Design the load face of a round robot, 450 mm across, on which other firms mount their equipment of up to 60 kg. Coordinates are from the robot's axis, with y to the rear.

- The equipment's four M6 screws enter threaded bosses, 16 mm across, which stand right under this part at (±135, ±90).
- The part itself is held from above by M4 screws into spacers at radius 180 (four, on the axes) and at (0, ±90). Nothing may stand above the face there.
- Eight 4 mm pins at radius 219.5, evenly spaced from the x axis on, centre a light ring under the rim. They end 6 mm below this part.
- A stop button with a 30 mm head, at (-82, 130), rises from a lower plate to the level of the face. A hand must get at it, and at an Ethernet socket at (80, 132).
- Small accessories need threads of their own.
- Bare hands touch the edges. Indoors; 1,000 a year.

The equipment's load goes straight into the bosses, so this can be a simple disc: 3 mm steel, cut by laser, with threads and countersinks made in a jig.

Holes of 8 mm over the bosses give the M6 screws 1 mm all round, so the plate needn't line up exactly with the bosses' threads. The six fixing screws are countersunk, which keeps the face flat for whatever stands on it.

One opening, 220 x 66 mm with round ends, centred at y = 132, serves both button and socket. It leaves at least 12 mm round the button's head for fingers.

For accessories I tap twenty M3 holes in two rows 157 mm apart, each in steps of 16 mm with every third place left out, twelve M4 holes in threes near the rim, and three M3 holes for standoffs. The eight 4.5 mm holes at radius 219.5 lie over the light ring's pins, but these end 6 mm below the plate: nothing uses the holes, and they can be left out. Rim, opening and holes are chamfered by 0.3 mm before coating, since laser-cut edges are sharp and the paint would be thin on them.

The part in CadQuery (millimetres):

```python
"""Top plate."""

import math
import cadquery as cq


def corners(x, y, about=(0, 0)):
    return [(about[0] + i * x, about[1] + j * y) for i in (1, -1) for j in (-1, 1)]


def circle_of(radius, count, start=0, about=(0, 0)):
    turns = [math.radians(start + k * 360 / count) for k in range(count)]
    return [(about[0] + radius * math.cos(t), about[1] + radius * math.sin(t)) for t in turns]


def spread(places, points):
    return [(place * cq.Location(cq.Vector(*point))).toTuple()[0][:2] for place in places for point in points]


PLATE_T = 3
CLEAR = {3: 3.4, 4: 4.5, 5: 5.5, 6: 6.6}  # ISO 273, medium
SINK_D = 9  # countersink for ISO 10642 M4
EDGE_BREAK = 0.3  # on the cut edges that a hand meets
RADIUS, HEIGHT, WALL = 225, 317, 3
FRONT, LEFT, REAR, RIGHT = (cq.Location((0, 0, 0), (0, 0, 1), 90 * k) for k in range(4))
SLOT_Y, SLOT_L, SLOT_W = 132, 220, 66
SPACERS, BOSSES = circle_of(180, 4) + [(0, -90), (0, 90)], corners(135, 90)
PAYLOAD_HOLE = 8
RING_PINS = circle_of(RADIUS - WALL - 2.5, 8)
PIN_D = 4
RAIL_HOLES = [(x, 16 * k) for x in (-93, 64) for k in (-8, -7, -5, -4, -2, -1, 1, 2, 4, 5)]
RIM_HOLES = spread((FRONT, LEFT, REAR, RIGHT), [(x, -203) for x in (-40, 0, 40)])
PEGS = corners(18.5, 30, (106.5, 93))[:3]

plate = (
    cq.Workplane("XY", origin=(0, 0, HEIGHT))
    .circle(RADIUS)
    .pushPoints([(0, SLOT_Y)])
    .slot2D(SLOT_L, SLOT_W)
    .extrude(-PLATE_T)
    .faces("|Z")
    .edges()
    .chamfer(EDGE_BREAK)
)

plate = (
    plate.pushPoints(BOSSES)
    .hole(PAYLOAD_HOLE)
    .pushPoints(RING_PINS)
    .hole(CLEAR[PIN_D])
    .pushPoints(RIM_HOLES)
    .hole(4)
    .pushPoints(RAIL_HOLES + PEGS)
    .hole(3)
)

plate = (
    plate.faces(">Z")
    .edges("%CIRCLE")
    .filter(lambda e: e.radius() < PAYLOAD_HOLE)
    .chamfer(EDGE_BREAK)
)

result = plate.pushPoints(SPACERS).cskHole(CLEAR[4], SINK_D, 90)
```
